- Datum: hip axis on the leg's seam, x forward, y up, z outward. The part is the visible half of a toy dog's hind leg.
- Inner half: lip 0.8 thick, 1.2 high. Its 2.2 × 8 screws have their seats at z −4.8, in tubes that end at z −3, at (13, −26.5), (60, −22) and (46, −42).
- Hip: two 2.2 mm screws at (±5.7, 0) reach z 2.5; the inner half's pad is at z −5.
- Wheel: 43 mm across, centred at (55, −33.6), flat back at z 8.0. Its hub has a gate stub 6.8 mm from the axis, which must touch nothing.
- Axle: 3 mm, turning, with a 4 mm collar from z 3 to 4 that keeps the wheel on.
- Knee button: 17.8 across, with a 3.2 × 4 peg, at (13, −26.5). It is solvent-bonded, so that no child picks it out.
- Load: 90 N sideways at the wheel. Keep it light.
- Quantity: 100,000 a year.

The wheel's back is flat, so the paw becomes a flat-bottomed hollow of 22.3 mm radius at z 7.4, clear of the tread. In its middle a pad 0.4 mm high and 6.8 mm across takes the hub's thrust and holds the rest of its back, with the stub, off the shell. Behind it a boss from z 4.2 carries the axle and stops its collar, so the wheel cannot be pulled out.

It is ABS, moulded from the seam, 1.8 mm thick there and 1.4 mm at the crown. That is thin for 90 N, and I expect a lasting pull to overload it well before that. Ribs 1 mm thick therefore run from the knee along thigh and shin, and across the hip bosses. Their roots are rounded to 0.4 mm, because a thin wall cracks at a sharp one.

The hip bosses start at z −5, on the inner half's pad, and give the long screws 7.5 mm of thread. A round seat at the knee sinks the button 0.8 mm.

The model, in CadQuery:

```python
"""Rear right outer shell."""

import math
import cadquery as cq

LEG_WALL = 1.8
THINNING = 0.4  # of the hind shells, from seam to crown
DRAFT = 0.8
PIN_DRAFT = 0.6
SLOPE = math.tan(math.radians(DRAFT))
LIP_T = 0.82
LIP_H = 1.2
GAP = 0.1
PILOT_R = 0.9
BOSS_R = 2.15
JOINT = (13, -26.5)  # knee, moulded rigid
AXLE = (55, -33.6)
SHIN = [(13, -18.5), (23, -19.7), (33, -19.5), (43, -16.3), (54, -13.8), (65, -17.5), (72, -27), (72.5, -38), (66, -47.5), (54, -51), (41, -48.5), (28, -42), (16, -35), (7.5, -31), (5.8, -24)]
SHIN_OUT = 10.2
PAW_Z, PAW_R = 7.4, 22.3  # the hollow that the wheel runs in
THRUST_R, THRUST_H = 3.4, 0.4  # the pad in it that the wheel's hub runs against, which keeps the hub's gate clear
THIGH_R, THIGH_END_R, THIGH_IN, THIGH_OUT = 15.2, 10.5, 8, 11.2
BARREL_R, BARREL_OUT = 10.5, 13
LEG_SCREWS = [(60, -22), (46, -42)]  # besides the one in the knee
LEG_SCREW_Z = -3  # where the bosses meet
DISC_R, DISC_SUNK, DISC_PEG_R = 8.9, 0.8, 1.6
HUB_SCREW_X = 5.7
KNEE_RIB_L, LEG_RIB_T, RIB_ROOT_R = 24, 1, 0.4
HUB_SEAT_T = 3
AXLE_D = 3
AXLE_BOSS_R = 2.9
COLLAR_Z = 3
Y = cq.Vector(0, 1, 0)
Z = cq.Vector(0, 0, 1)


def polar(r, angle):
    return r * math.cos(math.radians(angle)), r * math.sin(math.radians(angle))


def rod(r, z0, z1, at=(0, 0), draft=0.0):
    """A round post or hole along z, of radius r at z0, that widens toward z1 by its draft."""
    height = abs(z1 - z0)
    start, way = cq.Vector(*at, z0), cq.Vector(0, 0, math.copysign(1, z1 - z0))
    if not draft:
        return cq.Solid.makeCylinder(r, height, start, way)
    return cq.Solid.makeCone(r, r + height * math.tan(math.radians(draft)), height, start, way)


def rib(x0, x1, z0, at=(0, 0), way=(1, 0)):
    """A rib from x0 to x1 along its way from a point, that widens upward from z0 by its draft."""
    height = 20 - z0
    grow = height * math.tan(math.radians(PIN_DRAFT))
    return (
        cq.Workplane(cq.Plane((*at, z0), (*way, 0), (0, 0, 1)))
        .center((x0 + x1) / 2, 0)
        .rect(x1 - x0, LEG_RIB_T)
        .workplane(offset=height)
        .rect(x1 - x0 + 2 * grow, LEG_RIB_T + 2 * grow)
        .loft(ruled=True)
    )


def pilot(at, z0, z1, r=PILOT_R):
    """The tapering hole for a thread-forming screw, with its lead-in at z0."""
    end = r - (z1 - z0) * math.tan(math.radians(PIN_DRAFT))
    return (
        cq.Workplane("XZ", origin=(*at, 0))
        .polyline([(0, z0 - 0.05), (r + 0.3, z0 - 0.05), (r, z0 + 0.35), (end, z1), (0, z1)])
        .close()
        .revolve(360, (0, 0, 0), (0, 1, 0))
    )


def loop(points):
    """A smooth closed line through points."""
    return cq.Wire.assembleEdges([cq.Edge.makeSpline(points, periodic=True, parameters=list(range(len(points) + 1)))])


def both_sides(half):
    """The whole of a symmetric outline that starts and ends on its middle line."""
    return [*half, *((-u, v) for u, v in half[-2:0:-1])]


def spaced(points, count):
    """A closed outline as count points at even steps, taken from the middle one of three laps."""
    line = cq.Edge.makeSpline([cq.Vector(p) for p in [*points * 3, points[0]]])
    return [line.positionAt((1 + k / count) / 3) for k in range(count)]


def drawn_in(ring, by):
    """An anticlockwise outline, moved inward."""
    return [p + Z.cross(ring[(k + 1) % len(ring)] - ring[k - 1]).normalized() * by for k, p in enumerate(ring)]


def pillow(outline, spine, height, top, fullness, inset, past):
    """Half a limb on one side of its seam: the outline draws in toward its spine, to the share top, as it rises to height."""
    a, b = spine
    outline, height = drawn_in(outline, inset), height - inset
    feet = [a + (b - a) * min(max((p - a).dot(b - a) / (b - a).Length ** 2, 0), 1) for p in outline]
    reach = sum((p - f).Length for p, f in zip(outline, feet)) / len(outline) * (1 - top)
    fine = [(0, -past)] + [(1 - math.cos(t) ** (2 / fullness), height * math.sin(t) ** (2 / fullness)) for t in (math.pi / 2 * k / 200 for k in range(200))] + [(1, height)]
    run = [0]
    for (u, z), (v, w) in zip(fine, fine[1:]):
        run.append(run[-1] + math.hypot((v - u) * reach, w - z))
    rings = []
    for step in [run[-1] * k / 11 for k in range(12)]:
        i = min(sum(r <= step for r in run), len(run) - 1)
        drawn, z = (p + (q - p) * (step - run[i - 1]) / (run[i] - run[i - 1]) for p, q in zip(fine[i - 1], fine[i]))
        rings.append([f + (p - f) * (1 - (1 - top) * drawn - 2 * SLOPE * z / (p - f).Length) + Z * z for p, f in zip(outline, feet)])
    return cq.Solid.makeLoft([loop(ring) for ring in rings])


def thigh_outline():
    """A drop from the leg's axis to just past its knee, and its spine."""
    way = cq.Vector(JOINT).normalized()
    end, across = cq.Vector(JOINT).Length - 6, Z.cross(way)
    half = [polar(THIGH_R, a) for a in (-90, -60, -30, 0)] + [(THIGH_R - 1.3, end / 2)]
    half += [(u, end + 0.8 * v) for u, v in (polar(THIGH_END_R, a) for a in (10, 50, 90))]
    return spaced([across * -u + way * v for u, v in both_sides(half)], 28), (cq.Vector(0, 0, 0), way * (end - 3))


def leg_body(inset=0.0):
    """Thigh, joint barrel and shin on the outer side of the seam; it runs a little past the seam."""
    height = BARREL_OUT - inset * (1 + DISC_SUNK / LEG_WALL)
    barrel = cq.Workplane(obj=rod(BARREL_R - inset, -1, height, JOINT, -1.5)).edges(">Z").fillet(max(1 - inset, 0.3))
    spine = cq.Vector(JOINT), cq.Vector(AXLE) + Y * 6
    return (
        cq.Workplane(obj=pillow(spaced(SHIN[::-1], 36), spine, SHIN_OUT, 0.72, 3.2, inset, 2.5))
        .cut(rod(PAW_R + inset, PAW_Z - inset, 20, AXLE, 12))
        .union(pillow(*thigh_outline(), THIGH_OUT, 0.2, 2.5, inset, 2))
        .union(barrel)
    )


def leg_half():
    """The wall of a shell; it stands square on the flat of the paw, and that corner is rounded inside."""
    room = (
        leg_body(LEG_WALL)
        .faces("|Z")
        .faces(cq.selectors.NearestToPointSelector((*AXLE, PAW_Z - LEG_WALL)))
        .edges("%BSPLINE")
        .fillet((LEG_WALL - THINNING) / 2)
    )
    above = cq.Workplane().box(300, 300, 30, centered=(True, True, False))
    return leg_body().intersect(above).cut(room.translate((0, 0, THINNING)))


def seam_line(inset):
    """The outline of the leg at its seam, at this inset."""
    return cq.Face.makePlane(300, 300).intersect(leg_body(inset).val()).Faces()[0].outerWire()


def rebate():
    """What lies between two insets of the seam, from just below it to above the lip."""
    outer, inner = (seam_line(inset).translate(cq.Vector(0, 0, -0.4)) for inset in (LEG_WALL - 0.05 - LIP_T - GAP, LEG_WALL + 0.4))
    return cq.Solid.extrudeLinear(outer, [inner], cq.Vector(0, 0, LIP_H + GAP + 0.4))


def leg_ribs():
    """Above the lip, one that ties the tall bosses to the wall; from the knee's boss up the thigh and down the shin, two that carry a side load past the barrel."""
    ribs = [rib(-THIGH_R, THIGH_R, LIP_H + 3 * GAP)]
    for end in ((0, 0), AXLE):
        ribs.append(rib(BOSS_R - 0.6, KNEE_RIB_L, GAP, JOINT, (end[0] - JOINT[0], end[1] - JOINT[1])))
    body = leg_body(1)
    return [solid for feature in ribs for solid in feature.intersect(body).solids().vals()]


def outer_shell():
    """The outer shell of a right leg: screw bosses, the seat of the disc, the axle's bearing with its thrust pad."""
    meet, roof = LEG_SCREW_Z, PAW_Z - LEG_WALL
    seat = BARREL_OUT - DISC_SUNK
    inside = [rod(BOSS_R, meet, roof + 0.6, at, DRAFT) for at in LEG_SCREWS]
    inside += [rod(BOSS_R, meet, seat - 1, JOINT, DRAFT), rod(DISC_PEG_R + 1.3, seat - 5.5, seat - 1, JOINT, DRAFT)]
    holes = [pilot(at, meet, roof) for at in LEG_SCREWS]
    holes += [pilot(JOINT, meet, seat), rod(DISC_PEG_R + 0.06, seat + 1, seat - 4.3, JOINT), rod(DISC_R + GAP, seat, seat + 2, JOINT)]
    holes.append(rod(AXLE_D / 2 + 0.08, PAW_Z + 0.5, -1, AXLE, PIN_DRAFT))
    inside += [rod(AXLE_BOSS_R, COLLAR_Z + 1.2, roof + 0.6, AXLE, DRAFT), rod(THRUST_R, PAW_Z + THRUST_H, PAW_Z - GAP, AXLE, 45)]
    for x in (-HUB_SCREW_X, HUB_SCREW_X):  # the hub's screws tie both halves of the thigh together
        inside.append(rod(BOSS_R, HUB_SEAT_T - THIGH_IN, THIGH_OUT - 1.1, (x, 0), 0.6))
        holes.append(pilot((x, 0), HUB_SEAT_T - THIGH_IN, THIGH_OUT - 2.6))

    shell = leg_half()
    for web in leg_ribs():
        # its thin wall would crack along a sharp root
        known = cq.Compound.makeCompound(shell.edges().vals() + web.Edges())
        shell = shell.union(web)
        roots = [
            edge
            for edge in shell.edges().vals()
            if edge.Length() > 2 * LEG_RIB_T
            and known.distance(cq.Vertex.makeVertex(*edge.positionAt(0.5).toTuple())) > 0.01
        ]
        shell = shell.newObject(roots).fillet(RIB_ROOT_R)
    shell = shell.cut(rebate()).union(cq.Workplane().newObject(inside))
    for hole in holes:
        shell = shell.cut(hole)
    return shell


result = outer_shell()
```
